- Job: one of two lengthwise members that carry the table of a desktop placement machine and tie its front and rear legs together.
- Legs: both have sockets for a 20 x 20 mm member, 600 mm from end to end. The front leg's M5 screws enter the outer side 11 and 35 mm from the front end. The rear leg's single M5 x 16 screw enters the rear end on the axis, through a 6 mm wall.
- Table plates: M5 screws from above at 170, 270, 290 and 420 mm from the front end.
- Cross members: M5 screws from below at 94, 506 and 550 mm, and from the inner side at 302 mm.
- On the left side of the machine, a box and a shelf also hang on the outer face, at 151, 271, 355 and 495 mm.
- Load: 20 N at mid-length, with less than 0.3 mm of sag.
- Dry indoor use. 200 a year.

Screws arrive on all four sides at ten or more positions, and they differ between left and right. Drilling and tapping each would make two handed parts. A 20 x 20 mm extrusion with a 6 mm slot in every face takes a slot nut anywhere, so one part serves both sides. It is black anodised 6063, sawn to 600 mm.

The section's second moment is about 7,000 mm⁴. Under 20 N at mid-length it sags 20 x 600³ / (48 x 69,000 x 7,000) = 0.19 mm, inside the limit.

The rear screw is the only one that needs machining. The profile's 4.2 mm core is already the right size for an M5 tap, so I tap the rear end 15 mm deep. The screw passes the 6 mm wall and enters 10 mm, two diameters, with room beyond its tip. The front end stays as sawn.

The part in OpenSCAD (millimetres):

```openscad
// Lower bar. It lies along x with its middle at the origin; +x is the rear end, so the brief's front end is at x = -300.

$fn = 96;

BAR = 20;  // 2020 V-slot profile, slot 6
BAR_LENGTH = 600;
FACE = BAR / 2;
END = BAR_LENGTH / 2;
CORE_D = 4.2;  // the core takes M5
CORE_TAP = 15;
eps = 0.01;

slot = [
    [FACE, -FACE + 0.8], [FACE, -4.6], [8.6, -3.15], [8.2, -3.15],
    [8.2, -5.5], [6.55, -5.5], [3.9, -2.85]
];
side = concat(slot, [for (i = [len(slot) - 1 : -1 : 0]) [slot[i][0], -slot[i][1]]]);

module bar_outline() {
    polygon(concat(
        side,
        [for (p = side) [-p[1], p[0]]],
        [for (p = side) [-p[0], -p[1]]],
        [for (p = side) [p[1], -p[0]]]
    ));
}

module bar(length = BAR_LENGTH, tapped = true) {
    difference() {
        rotate([90, 0, 90])
            linear_extrude(height = length, center = true)
                difference() {
                    bar_outline();
                    circle(d = CORE_D);
                }
        if (tapped)
            translate([length / 2 - CORE_TAP, 0, 0])
                rotate([0, 90, 0])
                    cylinder(d = 5, h = CORE_TAP + eps);
    }
}

bar();
```
